- Joins a 6.5 mm tether to a pipe crawler. It carries pull and six conductors, and is opened by hand in the field.
- It must outlast the tether, which breaks at 4.4 kN. Its aramid strands end inside the plug.
- Datum: end face of the crawler's socket. The socket's bore is 16 mm, 6 deep. A 1.5 mm O-ring on its floor is to be squeezed to 1.15. A keyslot for a 2 mm pin lies 9 mm off the axis.
- An M24 x 1.5 nut pulls the plug home; its thread must pass over the plug's flange. Its inner lip starts 3 mm behind the datum, with a 20.2 bore; ahead of the lip the bore is 24.5.
- The nut must not shake loose.
- Contact insert: 12.95 across, 12 long.
- Tether sleeve: 13 outside, its peeled end 10 across and 19 long.
- Sewage and grit; 120 a year.

Pull decides the inside. The strands are potted in a 13 mm room that narrows to 7 mm behind them, so the potting bears on a step and not just on its bond. At 4.4 kN the thinnest loaded section, at the outer groove, sees 4400 / (π/4 × (17.7² - 13²)) = 39 MPa. Stainless 303 turns well and has ample margin.

The nose stands 4.85 ahead of the socket's face, which leaves the O-ring its 1.15. A 22.2 mm flange, 3 thick, passes the nut's bore and is caught by its lip. Just behind, a groove takes an O-ring that rubs in the nut and brakes it. A 2 mm pin hole in the flange clocks the contacts.

The rear bore of 10.1, 20 deep, takes the peeled sleeve. Two flats, 11 across, hold the plug against a spanner.

The part in CadQuery (millimetres):

```python
"""Tether plug. The end face of the crawler's socket, the datum, lies at z = 23 (SHELL_END); z runs back toward the tether."""

from math import radians, tan
import cadquery as cq

SHELL_FLOOR = 17
SHELL_END = 23
PLUG_ROOM = 50
PLUG_END = 107
PLUG_KEY_R, SLEEVE_GRIP = 9, 20
PLUG_NECK, PLUG_FLATS = (70, 85), 11

nose = SHELL_FLOOR + 1.15
plug = (
    cq.Workplane("XZ")
    .polyline([
        (0, nose), (7.6, nose), (7.97, nose + 0.4), (7.97, SHELL_END), (11.1, SHELL_END), (11.1, SHELL_END + 3), (10, SHELL_END + 3),
        (10, 54), (7, 68), (7, PLUG_END - 0.5), (6.5, PLUG_END), (0, PLUG_END),
    ])
    .close()
    .revolve(360, (0, 0, 0), (0, 1, 0))
)

# the aramid strands are potted in the room ahead of the step
grip = PLUG_END - SLEEVE_GRIP
hollow = (
    cq.Workplane("XZ")
    .polyline([
        (0, nose), (6.8, nose), (6.5, nose + 0.3), (6.5, PLUG_ROOM), (3.5, PLUG_ROOM),
        (3.5, grip - (5.05 - 3.5) * tan(radians(20))), (5.05, grip),
        (5.05, PLUG_END - 0.3), (5.35, PLUG_END), (0, PLUG_END),
    ])
    .close()
    .revolve(360, (0, 0, 0), (0, 1, 0))
)

groove = cq.Workplane("XY", origin=(0, 0, SHELL_END + 3.5)).circle(11).circle(8.85).extrude(2)
key_hole = cq.Workplane("XY", origin=(0, PLUG_KEY_R, SHELL_END)).circle(1).extrude(2.5)

flat_depth = 8 - PLUG_FLATS / 2
flat_x = (8 + PLUG_FLATS / 2) / 2
flats = (
    cq.Workplane("XY", origin=(0, 0, PLUG_NECK[0]))
    .pushPoints([(-flat_x, 0), (flat_x, 0)])
    .rect(flat_depth, 16)
    .extrude(PLUG_NECK[1] - PLUG_NECK[0])
)

result = plug.cut(hollow).cut(groove).cut(key_hole).cut(flats)
```
